This frame closes the right side of a small snap-together toy buggy and ties its front fork, body and rear drive frame together. Positions are (outboard of the centre plane, behind the front axle, above the floor), in mm.

- Body flank at 11 out. Its pegs are 2.2 diameter at (to 12.7, 29.6, 34.7) and 5 diameter at (to 12.5, 47.3, 34.7).
- A 2.8 pin passes through the larger peg; the hood's link begins at 16.5 out.
- Fork peg, 5.09 diameter, at (15.9 to 18.5, 17.5, 27). It swings 20° by hand and must stay where it is set.
- Rear frame: 4 mm peg at (18 to 21.1, 62, 29.2), on a side plate 16 to 18 out whose square lower front corner is 59.6 back and 26.4 up; lug with a 2.8 hole at (7.9 to 10.3, 64.9, 20.6).
- A rotor of 15.9 radius turns about a lengthwise axis at (0, –, 34.7), 57 to 62 back.
- Two 0.7 leads pass beneath the rotor.
- The left frame meets it at the centre plane.
- Up to 30 N at the fork peg, shared with the body.
- 100,000 a year.

One ABS moulding links all these points, so a child has a single piece to push on.

The fork has to hold by friction. Its boss therefore bears on two flats 5.0 mm apart, 0.09 mm under the peg, and is relieved above and below. The ring springs oval instead of being stretched all round.

The body's pegs enter six-sided sockets whose flats crush slightly. The rear eye is different: its wall is only about 0.95 mm, so its 4.1 mm bore is a slip fit and leaves it unstressed. A separate 2.6 mm peg enters the rear frame's lug and stops that frame from folding about the eye.

Below the rotor, the frame becomes half a belly ring of 16.5 mm inner radius, which leaves 0.6 mm to the blades. A duct 1 mm high and 2 mm deep in its foot takes both leads side by side, clear of the seam with the left frame.

CAD program (build123d, mm):

```python
"""Right side frame.

x runs to the left from the centre plane, so this frame lies at negative x; y runs back from the front axle, z up from the floor.
"""

import functools
from math import cos, hypot, radians, sin, tan
from build123d import *

PIVOT = (17.5, 27)                  # front fork
AXIS_Z = 34.7                       # turbine, cowl and tail cone
SHOULDER = (47.3, AXIS_Z)           # cowl pins
SILL_PEG = (29.6, AXIS_Z)
REAR_EYE = (62, 29.2)               # rear frame's pegs
TIE = (64.9, 20.6)                  # its lugs, which keep it from folding
DRAFT = 1
SPRUNG_GRIP = 0.09
CRUSH = 0.026                       # a peg is this share of its size over the flats of its six-sided socket, but at most SPRUNG_GRIP
SLIP = 0.1                          # play of a piece that is only located
LEAD_IN, PEG_D = 0.3, 2.2
PIVOT_D = 5
TUB_X = 11
SIDE_X, PIVOT_BOSS_X = 13.6, (16.1, 18.8)
STRUT_OUTLINE, STRUT_T = [(15.4, 30), (22, 34.9), (24.4, 36), (27, 33), (24.6, 31.2), (20.6, 27)], 3.6
STRUT_ROOT = [(23.6, 35.6), (35.4, 38.3), (28.2, 32.4), (25, 31.8)]
STRUT_LEAN = (-0.38, -0.5)          # of its inner face, along y and z
SKID = [(0, 15.2), (6.5, 15.7), (11.9, 17), (SIDE_X, 21.8), (0, 21.8)]
SKID_OUTLINE = [(50.4, 14), (50.6, 21.9), (59.4, 21.9), (59.6, 14)]
PIVOT_BOSS_R, SHOULDER_X = 4.1, 16.4
EYE_R, EYE_X, EYE_PEG_D = 3, (18.1, 20.3), 4
EYE_TOP = REAR_EYE[1] + EYE_R
BELLY_R = (16.5, 18.9)
BELLY_OUTLINE = [(55, 15), (55, 21.6), (56.5, 22.1), (58.2, 26), (58.3, EYE_TOP), (62.9, EYE_TOP), (62.9, 23.5), (61.9, 21.6), (61.5, 15)]
SIDE_OUTLINE = [(25.2, 33.6), (25.4, 35.6), (32, 38), (44, 39.8), (49, 39.6), (51.3, 35.5), (51.5, 30.8), (57.3, 22.8), (57.3, 21.7), (50.8, 21.7), (37, 33.9), (27.5, 32)]
SIDE_BEVELS = [0.2, 1, 1, 0.4, 0.4, 0.2, 0.2, 0.05, 0.05, 1.7, 0.7, 0.2]
STAY_PLAN = [(TUB_X, 48), (15.6, 48), (16.1, 52), (18.2, 56.6), (18.3, 58.6), (16.2, 58.6), (16.1, 56.6), (14, 55.9), (TUB_X, 52.6)]
STAY_OUTLINE = [(48.5, 36), (54.5, 35.2), (56.6, 32.1), (58.6, 32), (58.6, 29.2), (56.4, 29.9), (52.6, 32.2), (48.5, 32.6)]
TIE_D, TIE_LUG_T, TIE_X = 2.6, 2.4, (10.4, 12.9)
SHOULDER_SPIGOT_D, SHOULDER_SPIGOT_X = 5, 12.5
DUCT_X, DUCT_Y, DUCT_Z = 2, (52, 55.5, 61.4), (16.2, 17.2)      # takes the leads under the turbine
LINK_X = (16.5, 18.3)
CAP_R = 2.5
COWL_PIN_D = 2.8
ROTOR_Y = (55, 61.6, 64.6)


def polar(centre, radius, angle):
    return centre[0] + radius * cos(radians(angle)), centre[1] + radius * sin(radians(angle))


def rectangle(u, v):
    return [(u[0], v[0]), (u[1], v[0]), (u[1], v[1]), (u[0], v[1])]


def inset(outline, by):
    """The outline with each edge moved inward, by one distance or by one for each edge."""
    n = len(outline)
    by = by if isinstance(by, list) else [by] * n
    edges = list(zip(outline, outline[1:] + outline[:1]))
    hand = 1 if sum(a[0] * b[1] - a[1] * b[0] for a, b in edges) > 0 else -1
    lines = []
    for (a, b), d in zip(edges, by):
        length = hypot(b[0] - a[0], b[1] - a[1])
        nu, nv = hand * (a[1] - b[1]) / length, hand * (b[0] - a[0]) / length
        lines.append((nu, nv, nu * a[0] + nv * a[1] + d))
    return [((c * e - b * f) / (a * e - b * d), (a * f - c * d) / (a * e - b * d)) for (a, b, c), (d, e, f) in zip(lines[-1:] + lines, lines)]


def at_x(x, outline, lean=0):
    """A side view (y, z) set in space; lean splays it."""
    return [Vector(x + lean * y, y, z) for y, z in outline]


def at_y(y, outline):
    """A front view (x, z) set in space."""
    return [Vector(x, y, z) for x, z in outline]


def at_z(z, outline):
    """A plan (x, y) set in space."""
    return [Vector(x, y, z) for x, y in outline]


def face(points):
    return Face(Wire.make_polygon(points))


def facets(*sections):
    """A straight loft through polygons, with flat facets."""
    faces = [face(sections[0]), face(sections[-1])]
    for low, high in zip(sections, sections[1:]):
        for a, b, c, d in zip(low, low[1:] + low[:1], high[1:] + high[:1], high):
            flat = abs((b - a).cross(d - a).normalized().dot(c - a)) < 1e-7
            faces += [face([a, b, c, d])] if flat else [face([a, b, c]), face([a, c, d])]
    return Solid(Shell(faces)).fix()


def drafted(place, outline, start, end, angle=DRAFT):
    """An outline drawn from start to end (at_x, at_y or at_z), narrowing by the draft angle."""
    return facets(place(start, outline), place(end, inset(outline, abs(end - start) * tan(radians(angle)))))


def turned(profile, origin=(0, 0, 0), along=(0, 0, 1)):
    """A profile of (radius, height) revolved about an axis."""
    plane = Plane(origin, z_dir=along)
    return Solid.revolve(face([plane.from_local_coords((r, 0, h)) for r, h in profile]), 360, Axis(origin, along))


def round_x(centre, *steps):
    """A round body across the car, through (radius, x) steps."""
    return turned([(0, steps[0][1]), *steps, (0, steps[-1][1])], (0, *centre), (1, 0, 0))


def round_y(centre, *steps):
    """A round body along the car about (x, z), through (radius, y) steps."""
    return turned([(0, steps[0][1]), *steps, (0, steps[-1][1])], (centre[0], 0, centre[1]), (0, 1, 0))


def peg(d, root, tip):
    """Steps of a peg with a lead-in at its tip."""
    lead = LEAD_IN if tip > root else -LEAD_IN
    return (d / 2, root), (d / 2, tip - lead), (d / 2 - LEAD_IN * 0.6, tip)


def bore_steps(d, start, end, lead_in=0.15):
    """Steps of a bore with a lead-in at its start."""
    lead = lead_in if end > start else -lead_in
    return (d / 2 + 0.12, start), (d / 2, start + lead), (d / 2, end)


def socket(place, centre, d, mouth, end):
    """A six-sided hole with a lead-in (at_x or at_y): its flats crush a little and grip the round peg."""
    corner, lead = (d - min(d * CRUSH, SPRUNG_GRIP)) / 2 / cos(radians(30)), LEAD_IN if end > mouth else -LEAD_IN
    return facets(*(place(at, [polar(centre, corner + grow, 15 + 60 * k) for k in range(6)]) for at, grow in ((mouth, 0.1), (mouth + lead, 0), (end, 0))))


def strut_x(y, z):
    """The strut's inner face, which leans in from the pivot boss to the sill."""
    return PIVOT_BOSS_X[0] + STRUT_LEAN[0] * (y - 19) + STRUT_LEAN[1] * (z - 30)


EYE_SEAT = (REAR_EYE[0] - 2.4, REAR_EYE[1] - 2.8)       # the square corner that keys the rear frame
TIE_TAB = [(58.5, 18.6), (58.5, 22), *(polar(TIE, 1.8, angle) for angle in range(75, -76, -30))]
DUCT = [(DUCT_Y[0], DUCT_Z[1] + 1.1), (DUCT_Y[1] - 1.5, DUCT_Z[0]), (DUCT_Y[2] + 1, DUCT_Z[0]), (DUCT_Y[2] + 1, DUCT_Z[1]), (DUCT_Y[1] + 0.1, DUCT_Z[1]), (DUCT_Y[1] + 0.1, DUCT_Z[1] + 1.1)]


def eye_seat():
    return drafted(at_x, rectangle((EYE_SEAT[0] - 0.1, 70), (EYE_SEAT[1] - 0.1, 36)), 12, EYE_X[0], 0.7)


@functools.cache
def make_left_side():
    """Strut, sill, shoulder, V-brace and half of the belly ring."""
    with BuildPart() as part:
        add(facets(*([Vector(strut_x(y, z) + out, y, z) for y, z in inset(STRUT_OUTLINE, by)] for out, by in ((0, 0), (STRUT_T, 0.4)))))
        split(bisect_by=Plane.YZ.offset(PIVOT_BOSS_X[1] - 0.4), keep=Keep.BOTTOM)
        add(facets(at_x(TUB_X, SIDE_OUTLINE), at_x(SIDE_X, inset(SIDE_OUTLINE, SIDE_BEVELS))))
        add(facets(at_x(TUB_X, STRUT_ROOT), at_x(19.2, inset(STRUT_ROOT, 0.35), -0.17)))
        split(bisect_by=Plane((strut_x(0, 0), 0, 0), z_dir=(1, -STRUT_LEAN[0], -STRUT_LEAN[1])))
        split(bisect_by=Plane.YZ.offset(TUB_X))
        add(round_y((0, AXIS_Z), (BELLY_R[0], BELLY_OUTLINE[2][0]), (BELLY_R[0], ROTOR_Y[1])), mode=Mode.SUBTRACT)      # room for the blades
        with BuildPart(mode=Mode.PRIVATE) as skid:
            add(facets(at_y(45, SKID), at_y(65, SKID)))
            add(facets(at_x(0, SKID_OUTLINE), at_x(TUB_X - 1, inset(SKID_OUTLINE, 0.15)), at_x(SIDE_X + 0.2, inset(SKID_OUTLINE, [3.4, 0.2, 0.3, 0.3]))), mode=Mode.INTERSECT)
        with BuildPart(mode=Mode.PRIVATE) as ring:
            add(round_y((0, AXIS_Z), (BELLY_R[1], 50), (BELLY_R[1], 61), (BELLY_R[1] - 0.7, 63)))
            add(drafted(at_x, BELLY_OUTLINE, 0, 20, 0.7), mode=Mode.INTERSECT)
            add(skid.part)
            add(drafted(at_x, [(58.5, 18.3), (58.5, 22.2), (62.1, 22.4), (61.8, 18.4)], 0, TIE_X[0] + 0.1, 0.7))       # foot of the tab
            # rear eye
            add(round_x(REAR_EYE, (EYE_R, EYE_X[0]), (EYE_R - 0.05, EYE_X[1] - 0.4), (EYE_R - 0.3, EYE_X[1])))
            pad = [(58.3, 26), (58.3, EYE_TOP - 0.3), (62.9, EYE_TOP - 0.1), (62.9, 25), (59.1, 25)]
            add(facets(at_x(13, pad), at_x(EYE_X[0] + 0.2, inset(pad, 0.07)), at_x(EYE_X[0] + 1.7, inset(pad, [0.5, 0.3, 0.1, 0.9, 0.6]))))
            add(round_y((0, AXIS_Z), (BELLY_R[0], 49), (BELLY_R[0], 68)), mode=Mode.SUBTRACT)
            add(eye_seat(), mode=Mode.SUBTRACT)
        add(ring.part)
        with BuildPart(mode=Mode.PRIVATE) as stay:
            add(drafted(at_x, STAY_OUTLINE, TUB_X, EYE_X[1], 0.7))
            add(facets(at_z(28, STAY_PLAN), at_z(37, STAY_PLAN)), mode=Mode.INTERSECT)
            add(drafted(at_x, rectangle((45, 60), (EYE_TOP - 0.15, 40)), EYE_X[1], LINK_X[0] - 0.35, 0.7), mode=Mode.SUBTRACT)
        add(stay.part)
        # tab with a peg for the rear frame's lug
        add(drafted(at_x, TIE_TAB, *TIE_X))
        add(round_x(TIE, *peg(TIE_D, TIE_X[0], TIE_X[0] - TIE_LUG_T)))
        # half of the duct; both leads are laid in the right half, clear of the seam
        add(drafted(at_x, rectangle(DUCT_Y[1:], (SKID[0][1], DUCT_Z[1])), 0, DUCT_X + 1.1))
        add(facets(at_x(0, DUCT), at_x(DUCT_X, DUCT)), mode=Mode.SUBTRACT)
        add(round_x(PIVOT, (PIVOT_BOSS_R, PIVOT_BOSS_X[0]), (PIVOT_BOSS_R, PIVOT_BOSS_X[1] - 0.3), (PIVOT_BOSS_R - 0.3, PIVOT_BOSS_X[1])))
        # shoulder: disc, block and boss
        add(round_x((SHOULDER[0] - 0.6, SHOULDER[1] + 0.2), (3.8, SIDE_X - 1), (3.6, SIDE_X + 0.7)))
        block = [(44, 36.5), (43.8, 39.4), (44.6, 40.2), (46.6, 40.2), (47.5, 39.2), (47.5, 36.5)]
        add(facets(at_x(TUB_X, block), at_x(15.4, inset(block, 0.1)), at_x(16, inset(block, 0.6))))
        add(round_x(SHOULDER, (CAP_R + 0.05, SIDE_X), (CAP_R, SHOULDER_X)))
        for centre, d, end in ((SHOULDER, SHOULDER_SPIGOT_D, SHOULDER_SPIGOT_X + SLIP), (SHOULDER, COWL_PIN_D, SHOULDER_X), (SILL_PEG, PEG_D, TUB_X + 1.8)):
            add(socket(at_x, centre, d, TUB_X, end), mode=Mode.SUBTRACT)
        add(round_x(REAR_EYE, *bore_steps(EYE_PEG_D + SLIP, EYE_X[0], EYE_X[1])), mode=Mode.SUBTRACT)       # a slip fit: the thin eye stands unstressed
        bore = PIVOT_D / 2
        add(round_x(PIVOT, (bore, TUB_X), (bore, PIVOT_BOSS_X[1] - 0.6), (bore + 0.5, PIVOT_BOSS_X[1] - 0.5), (bore + 0.6, PIVOT_BOSS_X[1])), mode=Mode.SUBTRACT)
        # the pivot's ring bears on two flats only: it springs oval on its peg and keeps the fork where it is set
        with BuildSketch(Plane.YZ.offset(TUB_X)), Locations(PIVOT):
            Circle(PIVOT_D / 2 + 0.15)
            Rectangle(PIVOT_D, 2 * PIVOT_D, mode=Mode.INTERSECT)
        extrude(amount=PIVOT_BOSS_X[1] - TUB_X, mode=Mode.SUBTRACT)
    return part.part


with BuildPart() as part:
    add(mirror(make_left_side(), Plane.YZ, mode=Mode.PRIVATE))

result = part.part
```
